Every one of the 200,000 needed a year closes a drone arm from below, stands on the ground and latches the arm open. From the rotor's axis at ground level, with +x outward, the arm's upper half meets it at z = 24 mm and takes screws at (11.8, ±9.9) and (−28.2, −4.3); a motor 8.5 mm across hangs at x = −10.4 down to z = 9.8, must not slip lower, and is cooled by air from above. At x = −41.5 the arm turns on a post over a fixed track at z = 20.2, which has a notch at 7.2 mm radius for each end of the fold: the latch must hold 9.4 mN m of rotor torque, yet let go by hand, and the whole aircraft of 241 g may land on one foot. The upper half reaches down into this part with a 9.2 mm eye round the post, a 2.9 mm spigot at the inner screw and, under its socket for a propeller guard, a key 1 mm deep with an outer radius of 16.4 mm, 28° to each side of +x. Two shells that hold the motor, 5.6 mm in outer radius, also reach down, to z = 19.8 on its outboard side and 22.1 inboard, and so does the rotor's bearing at x = 0, 7.2 mm across, to z = 21, with the shaft's head under it to z = 19.5. The open arm's heel meets a fixed stop at x = −46.5. A lamp's lens, 3.2 × 1.6 mm, looks down through the floor at (−22, −3.65), and the leads of lamp and motor pass out round the eye between z = 23.6 and 26.2, mostly through the upper half's wall.

The latch can be part of the floor. Slits free a tongue 5.5 mm wide and 2.1 mm thick, with a ridge 15.5 mm from its root. In ABS (2,200 MPa) that is 7.5 N/mm. At the top of a notch's 45° flank it is bent by 0.9 mm, so before it lets go it holds 7.5 × 0.9 × 7.2 = 49 N mm before friction, five times the rotor's torque and easy by hand.

The foot is a funnel round the motor, which widens all the way up from the sole and so leaves a plain injection mould. Its walls are roughly 1 to 1.8 mm. Two ribs inside end 0.15 mm below the motor and keep it from slipping. Air leaves by a 4.2 mm hole in the sole and two slots in the funnel.

The sole is rounded for landings on a slant. How it takes a hard one has to be tested.

The model, in CadQuery:

```python
"""Foot A."""

import math
import cadquery as cq

THIN = 1.4  # walls of the bar and of the guard's socket
BAR_DRAFT = 3
ARM_LENGTH = 41.5  # hinge to rotor
SEAM = 24
SLIT = 0.9  # beside springy tongues
FORK_LOW = 20.2
STOP_BACK = 5
DETENT_R, DETENT_ANGLE, DETENT_LONG, DETENT_RAMP = 7.2, 15, 1.6, 45  # the ridge
DETENT_LIFT = 0.9
TONGUE_TIP, TONGUE_ROOT, TONGUE_WIDE, TONGUE_THICK = 5.8, 22.5, 5.5, 2.1  # from the hinge
SMALL_CLEAR = 1.7
SMALL_SINK = 3.1
BAR_HALF, BAR_LOW, BAR_HIGH = 7, 20.4, 27.6
POD_R = 13
FOOT = [(24, 0, 13, -10.35, 6.2), (21, -0.9, 12, -10.35, 6.1), (18, -3, 10.5, -10.35, 6), (15, -5.8, 8.6, -10.35, 5.9), (12, -8.4, 6.9, -10.35, 5.8),
        (9, -9.7, 5.8, -10.7, 5.4), (6, -10.7, 4.75, -11.5, 4.6), (3, -11.2, 4.15, -12, 4.05), (0, -11.4, 3.7, -12.2, 3.65)]  # z, and two circles: x and radius
FOOT_ROOM = [(25, 0, 11.6, -10.35, 4.9), (21.5, -0.9, 10.3, -10.35, 4.8), (18.5, -3.1, 8.7, -10.35, 4.7), (15.5, -5.9, 7, -10.35, 4.65), (12.5, -8.4, 5.6, -10.35, 4.6),
             (9.5, -9.55, 4.8, -10.5, 4.4), (6.5, -10.7, 3.75, -11.3, 3.6), (3.8, -11.2, 3.15, -11.8, 3.05), (1.3, -11.5, 2.7, -12, 2.6)]
SOCKET_R = 17.8
SOCKET_LOW = 21.4
GUARD_POST_R = 15.4
GUARD_POST_ANGLE = 40
GUARD_POST_D = 5
POD_SEAT, EYE_OUTER = 23, 9.2
FOOT_VENTS = [(0.3, -7.9), (-4.9, -5.4)]
LAMP_X, LAMP_Y = -22, -3.65
BAR_SCREW, BAR_SEAT, BAR_SPIGOT = (-28.2, -4.3), 21.7, (2.9, 22.8)  # the spigot's diameter and end
MODULE = 0.4
PINION_TEETH = 9
GEAR_TEETH = 43
CENTRES = MODULE * (PINION_TEETH + GEAR_TEETH) / 2
MOTOR_L = 20
MOTOR_TOP = 29.8


def tan(angle):
    return math.tan(math.radians(angle))


def polar(r, angle, about=(0, 0)):
    return (about[0] + r * math.cos(math.radians(angle)), about[1] + r * math.sin(math.radians(angle)))


def pad(points, z0, z1):
    """Raises an outline from z0 to z1."""
    return cq.Workplane(origin=(0, 0, z0)).polyline(points).close().extrude(z1 - z0)


def boss(places, z0, z1, d):
    """Round bosses, or holes, d across."""
    return cq.Workplane(origin=(0, 0, z0)).pushPoints(places).circle(d / 2).extrude(z1 - z0)


def cone(place, z0, z1, d, angle):
    """A round boss, or hole, d across at z0 and narrowing toward z1."""
    high = abs(z1 - z0)
    return cq.Solid.makeCone(d / 2, d / 2 - high * tan(angle), high, cq.Vector(*place, z0), cq.Vector(0, 0, math.copysign(1, z1 - z0)))


def egg(z, x0, r0, x1, r1):
    """The outline round two circles on the arm's axis."""
    turn = 90 + math.degrees(math.asin((r0 - r1) / (x0 - x1)))
    big, small = (x0, 0), (x1, 0)
    return (
        cq.Workplane(origin=(0, 0, z))
        .moveTo(*polar(r0, -turn, big))
        .threePointArc(polar(r0, 0, big), polar(r0, turn, big))
        .lineTo(*polar(r1, turn, small))
        .threePointArc(polar(r1, 180, small), polar(r1, -turn, small))
        .close()
        .val()
    )


def bar_outline(z, inset):
    """The bar from the pod to the hinge's eye, with the heel that meets the open stop."""
    r, hinge = BAR_HALF - inset, (-ARM_LENGTH, 0)
    heel = (-ARM_LENGTH - STOP_BACK + inset, -r)
    notch = (heel[0], -math.sqrt(r * r - (STOP_BACK - inset) ** 2))
    return (
        cq.Workplane(origin=(0, 0, z))
        .moveTo(*notch)
        .lineTo(*heel)
        .lineTo(-7, -r)
        .lineTo(-7, r)
        .lineTo(-ARM_LENGTH, r)
        .threePointArc(polar(r, 180, hinge), notch)
        .close()
        .val()
    )


def bar(wall=0):
    """The lower half of the bar, from the seam down; with wall, its room."""
    heights = (SEAM + bool(wall), BAR_LOW + wall)
    half = cq.Workplane(obj=cq.Solid.makeLoft([bar_outline(z, wall + (SEAM - z) * tan(BAR_DRAFT)) for z in heights], True))
    return half if wall else half.faces("<Z").edges("not >X").chamfer(0.6)


def sector(r0, r1, a0, a1, z, about=(0, 0)):
    middle = (a0 + a1) / 2
    return (
        cq.Workplane(origin=(0, 0, z))
        .moveTo(*polar(r1, a0, about))
        .threePointArc(polar(r1, middle, about), polar(r1, a1, about))
        .lineTo(*polar(r0, a1, about))
        .threePointArc(polar(r0, middle, about), polar(r0, a0, about))
        .close()
    )


GUARD_POSTS = [polar(GUARD_POST_R, s * GUARD_POST_ANGLE) for s in (-1, 1)]
TONGUE_Y = polar(DETENT_R, DETENT_ANGLE)[1]
KEY_R, KEY_ANGLE = SOCKET_R - THIN, 28  # the pocket in the cover, under the guard's socket
WIRE_GATE = (55, 200, 23.6, BAR_HIGH - THIN)  # the leads' opening round the eye: from and to what angle, and heights


def wire_gate():
    a0, a1, z0, z1 = WIRE_GATE
    return sector(4.9, BAR_HALF + 1.5, a0, a1, z0, (-ARM_LENGTH, 0)).extrude(z1 - z0)


def foot(rows, sole=0):
    """A smooth funnel through the rows; with sole, the last row stands so high over a rounded end."""
    z, x0, r0, x1, r1 = rows[-1]
    funnel = cq.Workplane(obj=cq.Solid.makeLoft([egg(*row) for row in (*rows[:-1], (z + sole, x0, r0, x1, r1))]))
    if not sole:
        return funnel
    rounding = [polar(sole, a, (-sole, sole)) for a in (0, -30, -60, -90)]
    return funnel.union(cq.Solid.makeLoft([egg(z + h, x0, r0 + d, x1, r1 + d) for d, h in rounding], True))


def make_foot_a():
    """The arm's bottom half: the bar's cover, the funnel under the gear, and the foot round the motor."""
    hinge, floor = (-ARM_LENGTH, 0), BAR_LOW + THIN

    room = bar(THIN).union(foot(FOOT_ROOM))
    rib_top = MOTOR_TOP - MOTOR_L - 0.15
    rib_spread = 2 * (rib_top - 2) * tan(0.6)
    for s in (-1, 1):  # ribs that keep the motor up in its seat, however warm
        rib = (
            cq.Workplane(origin=(-CENTRES - 0.6, s * 4.95, rib_top))
            .rect(1, 4.1)
            .workplane(offset=2 - rib_top)
            .rect(1 + rib_spread, 4.1 + rib_spread)
            .loft(ruled=True)
        )
        room = room.cut(rib)

    cover = foot(FOOT, 0.9).union(bar())
    socket = [sector(POD_R - 3, SOCKET_R - d, -GUARD_POST_ANGLE, GUARD_POST_ANGLE, z).val() for z, d in ((SEAM, 0), (SOCKET_LOW, 0.15))]
    cover = cover.union(cq.Solid.makeLoft(socket, True))
    for place in GUARD_POSTS:
        cover = cover.union(cone(place, SEAM, SOCKET_LOW, GUARD_POST_D + 0.1, 1.5))
    cover = (
        cover.cut(room)
        .cut(sector(POD_R - 2, KEY_R, -KEY_ANGLE, KEY_ANGLE, SOCKET_LOW + THIN).extrude(3))
        .cut(cq.Workplane(origin=(0, 0, BAR_LOW)).pushPoints(FOOT_VENTS).slot2D(2.6, 1.3).extrude(-15))
        .cut(boss([(FOOT[-1][1] - 0.4, 0)], -1, 2, 4.2))  # the motor's cooling air leaves here
        .cut(boss(GUARD_POSTS, SOCKET_LOW - 1, POD_SEAT, SMALL_SINK))
        .cut(boss(GUARD_POSTS, BAR_LOW, SEAM + 1, SMALL_CLEAR))
        .cut(boss([hinge], BAR_LOW - 1, floor + 0.1, EYE_OUTER + 0.06))
        .cut(wire_gate())
    )

    # the seat of the bar's screw, with a socket for the top half's spigot, and the lamp's window
    cover = (
        cover.union(boss([BAR_SCREW], floor, SEAM - 0.2, BAR_SPIGOT[0] + 2))
        .cut(cone(BAR_SCREW, BAR_SPIGOT[1], SEAM, BAR_SPIGOT[0] + 0.15, -2))
        .cut(boss([BAR_SCREW], BAR_LOW - 1, BAR_SEAT, SMALL_SINK - 0.1))
        .cut(boss([BAR_SCREW], BAR_LOW, SEAM, SMALL_CLEAR))
        .cut(cq.Workplane(origin=(LAMP_X, LAMP_Y, BAR_LOW - 1)).rect(3.4, 1.7).extrude(THIN + 1.1))
    )

    # the detent: a springy tongue in the floor, with a ridge under its tip. It is drawn as moulded, so the ridge lies in the notch's flanks by its preload
    tip, root, y0, y1, top = hinge[0] + TONGUE_TIP, hinge[0] + TONGUE_ROOT, TONGUE_Y - TONGUE_WIDE / 2, TONGUE_Y + TONGUE_WIDE / 2, BAR_LOW + TONGUE_THICK
    tongue = [(tip, y0), (root + 2.6, y0), (root + 2.6, y1 - 1), (root, y1), (tip, y1)]
    slit = [(tip, y0), (root, y0), (root, y0 - SLIT), (tip - 3, y0 - SLIT), (tip - 3, y1 - 2.4), (tip - SLIT, y1 - 1.2), (tip - SLIT, y1 + SLIT), (root, y1 + SLIT), (root, y1), (tip, y1)]
    ridge_high = BAR_LOW - FORK_LOW + DETENT_LIFT
    ridge = (
        cq.Workplane(origin=(DETENT_R, 0, BAR_LOW))
        .rect(DETENT_LONG, 0.7 + 2 * ridge_high / tan(DETENT_RAMP))
        .workplane(offset=-ridge_high)
        .rect(DETENT_LONG - 0.2, 0.7)
        .loft(ruled=True)
        .rotate((0, 0, 0), (0, 0, 1), DETENT_ANGLE)
        .translate((*hinge, 0))
    )
    return cover.union(pad(tongue, floor, top)).cut(pad(slit, BAR_LOW - 1, top + 0.1)).union(ridge)


result = make_foot_a()
```
